A piezo focuser hangs under a bracket, beside the objective that it moves. The roof joins the two and covers the mechanism from above.

Origin: the optical axis at the bracket's underside; x toward the carriage plate, y toward the mechanism.

- A flanged, threaded ring, flange 36 mm across, clamps the roof up against the bracket. Its M25 thread passes through the roof.
- The bracket has a 3 mm pin hole, 5.5 mm deep, at (13, 15.5), to fix the focuser's angle.
- The flexure spans x -35.5 to 17.5, y 31 to 47. Its fixed end has M3 threads at (12.5, 35) and (12.5, 43). Its moving end stands 0.5 mm lower and rises 0.05 mm.
- The objective's holder runs along the flexure's near side, from y 23. Objective and holder weigh 3 N.
- A sheet cover has its outer faces at x -38 and y 49.5.
- An earth screw stands out to x 21.8; the carriage plate is at x 33.5.
- The flexure holds a 150 V piezo stack. Bracket and flexure are earthed, and the faces that join them to other pieces are kept free of anodising.

Clean room, 20 ±1 °C. Make 20 a year.

The roof is one flat plate in two areas: a 36 mm wide tab with a round end, clamped under the bracket, and a rectangle over the flexure. Milled from 6061-T6 and anodised, it needs no tooling for 20 a year. Anodising insulates, so the faces that meet the bracket and the flexure's fixed end are masked, and earth the roof. The corners between the two areas have a 3.5 mm radius that an end mill can cut.

The clamping hole is 25.5 mm, so the M25 thread passes freely. A 3 mm pin, pressed into the tab outside the flange, sets the angle and holds it while the ring is tightened.

The rectangle ends flush with the cover's outer faces, and runs to x 23.5 to shelter the earth screw. It is flat underneath, because the flexure's moving end already leaves 0.5 mm for its 0.05 mm rise.

At 4 mm thick it keeps 2.1 mm of metal below the M3 countersinks. The objective's 3 N acts 39 mm from those screws: 117 N·mm, even if the tab's section of 36 x 4² / 6 = 96 mm³ took it all, is about 1.2 MPa.

The model, in build123d:

```python
"""Focuser roof."""

from build123d import *

UP = (0, 0, 1)
UNDER = (Align.CENTER, Align.CENTER, Align.MAX)
CUT = Mode.SUBTRACT


def spots(out, points):
    """Mouths of holes, their z axes pointing out of the piece."""
    return [Plane(point, z_dir=out).location for point in points]


def sunk(place, mouths, depth=0):
    """The mouths of a placed piece, followed so deep into their holes."""
    return [place * mouth * Pos(0, 0, -depth) for mouth in mouths]


def seen(place, mouths):
    """The mouths of another piece, from the origin of the piece at this place."""
    return [place.inverse() * mouth for mouth in mouths]


METRIC = {3: (0.5, 3.4, 6.2, 5.5, 2.5), 4: (0.7, 4.5, 8.2, 7, 3), 5: (0.8, 5.5, 10, 8.5, 4),
          6: (1, 6.6, 11, 10, 5), 8: (1.25, 9, 14, 13, 6)}
LENS_X, LENS_Y, LENS_Z = 436, 54, 236
LENS = Pos(LENS_X, LENS_Y, LENS_Z)
TURRET_M = 25
ROOF_T = 4
FLANGE_D = 36
ROOF_PIN = (13, 15.5)
FLEX_L = 53
FLEX_T = 16
FLEX_H = 39
COLUMN = 10
FLEXURE = LENS * Pos(-35.5, 31, -ROOF_T - FLEX_H)
FACE_T, COVER_T, COVER_GAP = 8, 1.52, 1
ROOF_HOLES = spots(UP, [(FLEX_L - COLUMN / 2, y, FLEX_H) for y in (4, 12)])


def holes(mouths, d, depth):
    with Locations(*mouths):
        Cylinder(d / 2, depth, align=UNDER, mode=CUT)


def screw_holes(mouths, m, depth, head=0):
    """Clearance holes, counterbored so deep for the head."""
    holes(mouths, METRIC[m][1], depth)
    if head:
        holes(mouths, METRIC[m][2], head)


def countersinks(mouths, m):  # for ISO 10642
    with Locations(*mouths):
        Cone(m / 2, 1.12 * m, 0.62 * m, align=UNDER, mode=CUT)


x, y, _ = FLEXURE.position - LENS.position
skin = COVER_GAP + COVER_T
with BuildPart() as roof:
    with BuildSketch() as plan:
        with Locations((x - skin, y - FACE_T)):
            RectangleRounded(FLEX_L + skin + 6, FACE_T + FLEX_T + skin, 1, align=Align.MIN)
        Circle(FLANGE_D / 2)
        Rectangle(FLANGE_D, y, align=(Align.CENTER, Align.MIN))
        fillet([v for v in plan.vertices() if round(v.Y) == y - FACE_T and round(2 * abs(v.X)) == FLANGE_D], 3.5)
        Circle(TURRET_M / 2 + 0.25, mode=CUT)
    extrude(amount=-ROOF_T)
    mouths = seen(LENS, sunk(FLEXURE, ROOF_HOLES, -ROOF_T))
    screw_holes(mouths, 3, ROOF_T)
    countersinks(mouths, 3)
    holes([Pos(*ROOF_PIN)], 3, ROOF_T)

result = roof.part
```
